15,000 of these a year: the pin on which a small planet gear turns, three to a joint. It stands on one side of a steel carrier, 3.5 mm thick, with a reamed 4 mm hole, countersunk to 4.4 mm on that side; take as zero the point on the hole's axis 3.7 mm off the carrier's face, with +z toward the carrier.

On the pin go a washer (5.05 x 10 x 0.3), the planet, 3 mm wide, on a 5 x 7 needle cage, and a second washer. They need 0.1 mm of end play and must not come off. The needles roll directly on the pin. A fixed plate stands 4.7 mm from the carrier, and another carrier turns 0.3 mm beyond its far side.

The planet turns at up to 5,370 rpm and pushes sideways with 241 N, centred 1.85 mm from the carrier. It is greased for life.

At this number a headed pin is far cheaper than a turned one, and the head holds the gear without a clip. So it is cold headed from 16MnCr5 wire, case-hardened because the needles run on it, and ground in one plunge.

The 5 mm raceway is 3.7 mm long: planet, two washers and 0.1 mm of play. Its end is a shoulder that stops on the carrier, so the pressing depth can't change the play. The foot is 4.03 mm across, a 0.03 mm press, and 3.5 mm long, flush with the carrier's far side.

The countersink is 0.2 mm deep, so the hole grips the foot 2.05 mm from the load. Bending there is 241 x 2.05 / (π x 4³ / 32) = 79 MPa, which is low for this steel. The head is 7.5 mm across, enough to back the washer, and 0.7 mm thick, which leaves 0.3 mm to the fixed plate.

Neither the heading die nor the grinding wheel can leave a sharp corner under the head. The washer has only 0.025 mm of room on each side, so a 0.2 mm radius there would hold it 0.1 mm off the head and take all the end play. So a groove runs round the raceway's end, right under the head, 0.2 mm wide and 0.1 mm deep once the raceway is ground. It is rolled in before hardening, and a corner radius of up to 0.1 mm in it stays clear of the washer. The washer is 0.3 mm thick, so it can't drop into the groove, and it keeps the needles off it.

The model, in FreeCAD:

```python
"""First planet pin. The origin is the underside of the head; the foot points to +z, and the carrier's face lies at z = 3.7 (PIN1_RACE)."""

import math
import FreeCAD as App
import Part
from FreeCAD import Vector

EDGE = 0.3  # lead-in chamfer
PLANET1_W = 3
PLANET_PIN_D = 5
PIN1_SEAT_D, PIN1_PRESS, PIN1_HEAD_D, PIN1_HEAD_H = 4, 0.03, 7.5, 0.7
PIN1_GROOVE_D, PIN1_GROOVE_W = 4.8, 0.2  # lets the washer lie flat on the head; narrower than the washer, which can't drop in
WASHER_T = 0.3
END_PLAY = 0.1
CARRIER1_T = 3.5
PIN1_RACE = PLANET1_W + 2 * WASHER_T + END_PLAY
PIN1_L = PIN1_RACE + CARRIER1_T


def chamfered(profile):
    """The profile as (radius, z) points, each chamfer as two."""
    corners, points = [(c[0] / 2, c[1]) for c in profile], []
    for k, here in enumerate(corners):
        if len(profile[k]) == 2:
            points.append(here)
            continue
        for other in (corners[k - 1], corners[(k + 1) % len(corners)]):
            share = profile[k][2] / math.dist(here, other)
            points.append(tuple(a + (b - a) * share for a, b in zip(here, other)))
    return points


def section(profile):
    """Half section of a turned piece, ready to revolve about z."""
    points = [Vector(r, 0, z) for r, z in chamfered(profile)]
    return Part.Face(Part.makePolygon(points + [points[0]]))


PIN1_FOOT_D = PIN1_SEAT_D + PIN1_PRESS
PIN1 = [(0, -PIN1_HEAD_H), (PIN1_HEAD_D, -PIN1_HEAD_H, 0.2), (PIN1_HEAD_D, 0), (PIN1_GROOVE_D, 0), (PIN1_GROOVE_D, PIN1_GROOVE_W),
        (PLANET_PIN_D, PIN1_GROOVE_W), (PLANET_PIN_D, PIN1_RACE, 0.1), (PIN1_FOOT_D, PIN1_RACE),
        (PIN1_FOOT_D, PIN1_L, EDGE), (0, PIN1_L)]

pin = section(PIN1).revolve(Vector(0, 0, 0), Vector(0, 0, 1), 360)

result = pin
Part.show(result)
```
